- Yearly need: 1,500.
- This wheel takes the drive in the second stage of a micro servo's gear train and passes it to the pinion on which it is fixed.
- Heights count from the floor of the gear room.
- Its pinion: 7 leaves, module 0.3, 25°, shift 0.5, turned down to 2.35 across as a seat; root 1.65. The seat ends at a shoulder at height 0.5.
- Driver: 6 leaves, module 0.3, 25°, shift 0.6, tip 2.60, on an axis 4.05 away, with leaves up to 0.75. Ratio 22:6.
- Room: radius 3.4 round the axis. The next wheel turns at height 0.75, on an axis 4.30 away; its hub, 1.9 across, reaches down past this wheel.
- Load: 7 N mm at stall; 5,700 rpm; greased.

The stage needs 22 teeth. At the given centres their profile shift is −1.05, and the tip is 6.59 mm across, 0.1 mm clear of the room and 0.05 mm clear of the next wheel's hub.

On a base radius of 2.99 mm, 7 N mm is only 2.3 N at the teeth, so a thin wheel will do. At 0.4 mm it fills the seat from 0.1 mm above the floor to the shoulder, and leaves 0.25 mm to the next wheel.

The hole is broached to the form of the seven leaves, which carry the torque. It is nominally 0.01 mm tighter than the seat. A thin hardened wheel bears little interference, so the limits run from slightly tight to slightly loose, and retaining compound holds the wheel. Its inner diameter of 2.0 mm stays clear of the pinion's roots, and a 0.1 mm countersink clears the radius at the shoulder.

It is 16MnCr5, turned, hobbed and case-hardened against wear.

The part in CadQuery (millimetres):

```python
"""Second wheel. Its underside is at z = 0, which is 0.1 above the floor of the gear room."""

import math
import cadquery as cq

MODULE, PRESSURE_ANGLE, BACKLASH, ROOT_ROUND = 0.3, 25, 0.01, 0.07
PINION = (7, 0.5, 2.89)
WHEEL = (22, -1.05, 6.59)
SEAT_D, BORE = 2.35, 2.0  # the pinion's leaves turned down as a spline for the wheel, and the wheel's bore
SEAT_PRESS = 0.01
SEAT_CHAMFER = 0.1  # at the mouth of the wheel's hole; it clears the radius at the shoulder of the seat
WHEEL_Z = (14.3, 14.7)


def involute(angle):
    return math.tan(angle) - angle


def polar(radius, degrees):
    angle = math.radians(degrees)
    return radius * math.cos(angle), radius * math.sin(angle)


def root_d(gear):
    return MODULE * (gear[0] - 2.5 + 2 * gear[1])


def gear_outline(gear, tip_d=None, bottom_d=None, thinning=BACKLASH):
    """Involute teeth, the first one on +x."""
    teeth, shift, full_d = gear
    alpha = math.radians(PRESSURE_ANGLE)
    base, tip, root = MODULE * teeth / 2 * math.cos(alpha), (tip_d or full_d) / 2, (bottom_d or root_d(gear)) / 2
    foot = root if bottom_d else root + ROOT_ROUND
    start = max(base, foot)

    def flank(radius, middle, side):
        half = (math.pi / 2 + 2 * shift * math.tan(alpha) - thinning / MODULE) / teeth + involute(alpha) - involute(math.acos(base / max(radius, start)))
        return polar(radius, middle + side * math.degrees(half))

    radii, step = [start + (tip - start) * t for t in (0, 0.15, 0.5, 1)], 360 / teeth
    outline = cq.Workplane("XY").moveTo(*flank(start, 0, -1))
    for k in range(teeth):
        at = k * step
        outline = (
            outline.spline([flank(r, at, -1) for r in radii[1:]], includeCurrent=True)
            .threePointArc(polar(tip, at), flank(tip, at, 1))
            .spline([flank(r, at, 1) for r in radii[-2::-1]], includeCurrent=True)
        )
        if foot < base:
            outline = outline.lineTo(*flank(foot, at, 1))
        outline = outline.threePointArc(polar(root, at + step / 2), flank(foot, at + step, -1))
        if foot < base:
            outline = outline.lineTo(*flank(start, at + step, -1))
    return outline.close()


face = WHEEL_Z[1] - WHEEL_Z[0]
mouth = SEAT_D / 2 + SEAT_CHAMFER  # radius of the countersink in the upper face

# The hole of the wheel, a little tighter than its seat.
socket = gear_outline(PINION, SEAT_D - SEAT_PRESS, BORE, BACKLASH + SEAT_PRESS / 2).extrude(face)
countersink = cq.Solid.makeCone(0, mouth, mouth, pnt=cq.Vector(0, 0, face - mouth))

result = gear_outline(WHEEL).extrude(face).cut(socket).cut(countersink)
```
